Each drive wheel of a cleaning robot turns with its axle. Distances run outward from the wheel's inner face. The wheel is 20 mm wide, and its glass-filled nylon hub surrounds the axle from 0 to 19.2 mm. Sintered bronze bushes, 5 mm in bore and 4 mm long, start at 19.85 and 35 mm. Between them a sintered steel gear, 6 mm wide with a bore of 4.98 mm, starts at 24 mm. The cover beyond leaves room up to 39.8 mm; inward the chassis, past which the wheel drops, leaves 2 mm. The gear drives the wheel with up to 0.9 N m. When the robot drops off a sill, 80 N can land on the middle of one wheel. It runs over wet floors with cleaning agent. Two per robot make 400,000 a year.

Bushes and gear set the diameter at 5 mm. Stainless 304 stands the wet floor. Drawn rod is cut, chamfered by 0.3 mm and ground, because the bushes need a smooth journal and the gear a true press fit of 0.02 mm.

With 80 N acting 11.9 mm from the middle of the inner bush, bending gives 948 / 12.3 = 77 MPa. The torque adds 37 MPa of shear, for about 100 MPa combined, half of the steel's yield.

A round shaft would slip in nylon, so two flats 0.4 mm deep carry the torque where the hub is moulded round it. They are 16 mm long and load the nylon with about 46 MPa at peak. They start 2 mm and end 1.2 mm inside the hub's faces, so the axle is round where it leaves the hub and in both bushes.

The axle is 40.9 mm long, from 1.4 mm inboard of the wheel's inner face to 39.5 mm outboard of it. That leaves 0.6 mm to the chassis and 0.3 mm to the cover.

The model, in CadQuery:

```python
"""Wheel axle. It points outward along z from its inboard end at z = 0; the wheel's inner face is at z = 1.4."""

import cadquery as cq

AXLE_D = 5.0
AXLE_END = 1.4
HUB_KEY, HUB_FLAT = (2.0, 18.0), 0.4  # the axle's flats, within the hub, and their depth
LENGTH = 40.9

axle = cq.Workplane("XY").circle(AXLE_D / 2).extrude(LENGTH).edges("%CIRCLE").chamfer(0.3)

flats = (
    cq.Workplane("XY", origin=(0, 0, AXLE_END + HUB_KEY[0]))
    .pushPoints([(s * (AXLE_D - HUB_FLAT), 0) for s in (1, -1)])
    .rect(AXLE_D, 2 * AXLE_D)
    .extrude(HUB_KEY[1] - HUB_KEY[0])
)

result = axle.cut(flats)
```
